The inner end of a toy robot's end axle runs in this bracket, which hangs from the frame. Datum: the axle's line at the bracket's gear-side face; "behind" is away from the gear.
- Brass eyelet: shank 2.74 mm, 4 mm long, pressed in from the gear side; its flange stays outside.
- Frame: flat underside 24.5 mm above the axle, with a slot over the first 2 mm behind the face, for a tab 4 mm wide. A 3 mm tapping screw with a 5.7 mm head goes up into it, 7.4 mm behind the face.
- The wheel can push the axle against the eyelet with 20 N.
- The gear's teeth reach 11.8 mm from the axle, and the floor is 17 mm below. A lump on the floor, coming from the robot's end, must meet this bracket before the teeth.
- 60,000 a year of this hand.

Pushed with 20 N, the bracket bends about its ear under the frame. A plain 2 mm plate would see 20 x 22.5 = 450 N mm there, about 60 MPa, and ABS yields near 40. Two 1.3 mm ribs on the back rise from the axle to the ear and bring plain bending down to about 12 MPa. They flare apart at the top, to let the screw and its driver pass between them. The tightest place for the screw's 5.7 mm head is about 16 mm above the axle. With the ribs' tops 3.6 mm from the middle the gap there would be only 5.6 mm, so they stand at 3.8 mm, which makes it about 5.9 mm.

The ear reaches 10.4 mm back for the screw, and a 4 mm tab finds the slot. The eyelet is longer than the plate is thick, so a 6.2 mm boss behind makes the 2.7 mm bore 4.4 mm long.

A finger runs out and down towards the robot's end. Its tip is 13.8 mm below the axle and 15.8 mm ahead, beyond the teeth both ways, with 3.2 mm left to the floor. Moulding gives all this in one piece of ABS; one slide forms the screw hole.

CAD program (FreeCAD, mm):

```python
"""Inner hanger."""

import FreeCAD as App
import Part
from FreeCAD import Vector
from math import radians, tan

DRAFT = 1
SEAT_DRAFT = 0.6  # on the ear, which the screw head bears on, and on the ribs
LEAD_IN = 0.3
CLEAR_D = 3.2
EYELET_D = 2.7
HANG = 24.5  # from the axles up to the frame
AXLE_BOSS_D = 6.2
RIB_T = 1.3
FLANGE_T, TAB_WIDTH, TAB_HEIGHT = 2, 4, 1.4
RIB_X = 3.8  # from the middle to each rib's centre, at the frame; the screw's 5.7 head passes between the ribs
HANGER_TOP, HANGER_END_R, HANGER_RIB_FOOT_X, HANGER_FLANGE = 11.5, 3.8, 3, 10
INNER_HANGER_Z, INNER_HANGER_T, INNER_HANGER_BOSS, INNER_HANGER_SCREW, INNER_HANGER_REACH = -5.6, 2, 2.4, -13, 10.4
INNER_HANGER_RIB = [(-1, 0), (15, 5), (HANG, INNER_HANGER_REACH - 0.3)]
FINGER_TIP, FINGER_WIDTH = (13.6, -11.6), 4.4


def prism(points, direction):
    """A straight extrusion of a polygon."""
    return Part.Face(Part.makePolygon(points + points[:1])).extrude(direction)


def drafted_bar(start, end, width, z, height):
    """A bar between two points of the plane z, which narrows on all sides along its height."""
    along = (end - start).normalize()
    across = Vector(-along.y, along.x, 0)
    sections = []
    for rise in (0, height):
        inset = abs(rise) * tan(radians(SEAT_DRAFT))
        up = Vector(0, 0, z + rise)
        a = start + along * inset + up
        b = end - along * inset + up
        side = across * (width / 2 - inset)
        sections.append(Part.makePolygon([a - side, b - side, b + side, a + side, a - side]))
    return Part.makeLoft(sections, True, True)


def bore(d, mouth, end, lead=LEAD_IN):
    """The room of a hole along z, with a lead-in at its mouth."""
    way = Vector(0, 0, 1 if end > mouth else -1)
    base = Vector(0, 0, mouth)
    hole = Part.makeCylinder(d / 2, abs(end - mouth), base, way)
    return hole.fuse(Part.makeCone(d / 2 + lead, d / 2, lead, base, way))


def boss(d, start, end):
    """A drafted boss along z."""
    height = abs(end - start)
    way = Vector(0, 0, 1 if end > start else -1)
    return Part.makeCone(d / 2, d / 2 - height * tan(radians(DRAFT)), height, Vector(0, 0, start), way)


def rib(foot_x, top_x, z, profile, way=1):
    """A gusset on the face z of a plate. Its profile (y, height) rises from nothing at its foot to the ear under the frame."""
    foot, top = Vector(foot_x, profile[0][0], 0), Vector(top_x, HANG, 0)
    spare = (top - foot) * 0.25
    gusset = drafted_bar(foot - spare, top + spare, RIB_T, z, way * (profile[-1][1] + 1))
    x = top_x - 2 * RIB_T
    corners = [Vector(x, y, z + way * height) for y, height in profile] + [Vector(x, HANG, z)]
    return gusset.common(prism(corners, Vector(4 * RIB_T, 0, 0)))


def flange(x, width, z, reach, screw):
    """An ear that stands out from the face z of a plate and lies under the frame, with its screw hole at (x, z)."""
    ear = drafted_bar(Vector(x - width / 2, HANG, 0), Vector(x + width / 2, HANG, 0), 2 * FLANGE_T, z, reach)
    size = abs(reach)
    ear = ear.cut(Part.makeBox(2 * width, 2 * FLANGE_T, 4 * size, Vector(x - width, HANG, z - 2 * size)))
    hole = Part.makeCylinder(CLEAR_D / 2, 3 * FLANGE_T, Vector(screw[0], HANG - 1.5 * FLANGE_T, screw[1]), Vector(0, 1, 0))
    return ear.cut(hole)


def tab(x, z, thickness):
    """A tab on a plate's top edge, which finds its slot in the frame."""
    half, top = TAB_WIDTH / 2, HANG + TAB_HEIGHT
    return prism([
        Vector(x - half, HANG, z),
        Vector(x + half, HANG, z),
        Vector(x + half, top - LEAD_IN, z),
        Vector(x + half - LEAD_IN, top, z),
        Vector(x - half + LEAD_IN, top, z),
        Vector(x - half, top - LEAD_IN, z),
    ], Vector(0, 0, thickness))


def hanger_outline():
    right, left = Vector(HANGER_END_R, 0, 0), Vector(-HANGER_END_R, 0, 0)
    top_right, top_left = Vector(HANGER_TOP / 2, HANG, 0), Vector(-HANGER_TOP / 2, HANG, 0)
    return Part.Face(Part.Wire([
        Part.LineSegment(right, top_right).toShape(),
        Part.LineSegment(top_right, top_left).toShape(),
        Part.LineSegment(top_left, left).toShape(),
        Part.Arc(left, Vector(0, -HANGER_END_R, 0), right).toShape(),
    ]))


def finger_outline():
    """The skid finger, from the axle to its round tip."""
    tip = Vector(FINGER_TIP[0], FINGER_TIP[1], 0)
    along = Vector(tip).normalize() * (FINGER_WIDTH / 2)
    side = Vector(-along.y, along.x, 0)
    start = Vector(0, 0, 0)
    return Part.Face(Part.Wire([
        Part.LineSegment(start - side, tip - side).toShape(),
        Part.Arc(tip - side, tip + along, tip + side).toShape(),
        Part.LineSegment(tip + side, start + side).toShape(),
        Part.LineSegment(start + side, start - side).toShape(),
    ]))


def make_inner_hanger():
    """The inner bearing of the front right and rear left axles, with a skid finger. z = 0 is the face toward the gear."""
    back = -INNER_HANGER_T
    plate = hanger_outline().extrude(Vector(0, 0, back))
    parts = [
        finger_outline().extrude(Vector(0, 0, back)),
        flange(0, HANGER_FLANGE, back, -INNER_HANGER_REACH, (0, INNER_HANGER_SCREW - INNER_HANGER_Z)),
        tab(0, back, INNER_HANGER_T),
    ]
    for way in (1, -1):
        parts.append(rib(way * HANGER_RIB_FOOT_X, way * RIB_X, back, INNER_HANGER_RIB, -1))
    parts.append(boss(AXLE_BOSS_D, back, back - INNER_HANGER_BOSS))
    hanger = plate.multiFuse(parts).removeSplitter()
    return hanger.cut(bore(EYELET_D, 0, back - INNER_HANGER_BOSS)).removeSplitter()


result = make_inner_hanger()
Part.show(result)
```
